Under a wall-climbing crawler, a magnet module hangs from the axle tube; this bracket carries its rear end. Heights are from the wall, distances back from a flat on the tube. The flat spans heights 116 to 159 and has three M6 threads at height 125, at 40 mm pitch. The module's spacer offers its top face at height 50. Two M6 screws come up through it, 24 mm each side of the middle and 33 mm back, and reach 8 mm above that face. For curved walls the 5 mm spacer is removed, and they reach 13. The rear end pulls down with 1,660 N. Cable glands start at height 154. A motor cover, a 132 mm upright cylinder above height 61, has its axis 103 mm back and 81 mm to one side. Wet grit flies about. 120 a year, for both sides.

An angle does it: a flange on the tube, and a foot over the module. The foot is 13 mm thick and tapped through, so the screws hold 8 mm of thread with the spacer and end flush without it.

The upright is 8 mm thick at the tube, enough for countersunk M6 heads, and 11 below. The tube's flat stops supporting it at height 116. There the pull, 29 mm off the plate's middle, bends it with 48 N m; over 112 x 8 mm that is 40 MPa, against about 240 at yield in 6061-T6. The three screws resist the tipping over 9 mm of height, with about 2 kN each.

The foot reaches 40 mm back, which just passes the motor cover, and the top at height 133 stays well under the glands. I mill it from a block: a bent plate would need a radius where the foot has to lie flat.

CAD program (CadQuery, mm):

```python
"""Rear hanger."""

import cadquery as cq

SIDES = (1, -1)
CLEAR = {3: 3.4, 4: 4.5, 5: 5.5, 6: 6.6, 8: 9, 12: 13}
SUNK_HEAD = 2.24  # ISO 10642 head, in diameters

TUBE_FLAT_Y = 77
CASE_TOP = 74
WALL_GAP = 11.5
SKID_T = 1.2
POTTING = 0.3
SOLE_Z = WALL_GAP + SKID_T
MAGNET = (60, 50, 20)
MAGNET_Z = SOLE_Z + POTTING
YOKE_Z = MAGNET_Z + MAGNET[2]
YOKE_T = 12
YOKE_TOP = YOKE_Z + YOKE_T
HANGER_L = 112
LEDGE_TOP = 92
LEDGE_Y = 117
SHIM_T = 5
HANGER_LEG = 8
HANGER_RIB = 3
HANGER_KNEE = 107
HANGER_Z, REAR_HANGER_Z = CASE_TOP + SHIM_T, YOKE_TOP + SHIM_T
LEDGE_T = LEDGE_TOP - HANGER_Z
HANGER_SCREW_X = (-40, 0, 40)
HANGER_SCREW_Z = 125
CASE_SCREW_X = 24
REAR_SCREW_Y = 110
REAR_HANGER_TOP = 133


def hanger(foot, head, screw_y):
    """Its origin lies on the drive tube's flat, at the middle of the ledge's underside, which is foot above the wall; its top is head above it."""
    ledge, top, knee, leg = TUBE_FLAT_Y - LEDGE_Y, head - foot, HANGER_KNEE - foot, -HANGER_LEG
    return (
        cq.Workplane("YZ")
        .polyline([
            (0, 0), (0, top), (leg, top), (leg, knee),
            (leg - HANGER_RIB, knee - HANGER_RIB), (leg - HANGER_RIB, LEDGE_T),
            (ledge, LEDGE_T), (ledge, 0),
        ])
        .close()
        .extrude(HANGER_L / 2, both=True)
        .copyWorkplane(cq.Workplane("XZ", origin=(0, leg, 0)))
        .pushPoints([(x, HANGER_SCREW_Z - foot) for x in HANGER_SCREW_X])
        .cskHole(CLEAR[6], SUNK_HEAD * 6, 90)
        .copyWorkplane(cq.Workplane("XY", origin=(0, 0, LEDGE_T)))
        .pushPoints([(side * CASE_SCREW_X, TUBE_FLAT_Y - screw_y) for side in SIDES])
        .hole(6)
    )


def make_rear_hanger():
    """Carries the module's rear end; drawn turned round, so that -Y points back from the tube"""
    return hanger(REAR_HANGER_Z, REAR_HANGER_TOP, REAR_SCREW_Y)


result = make_rear_hanger()
```
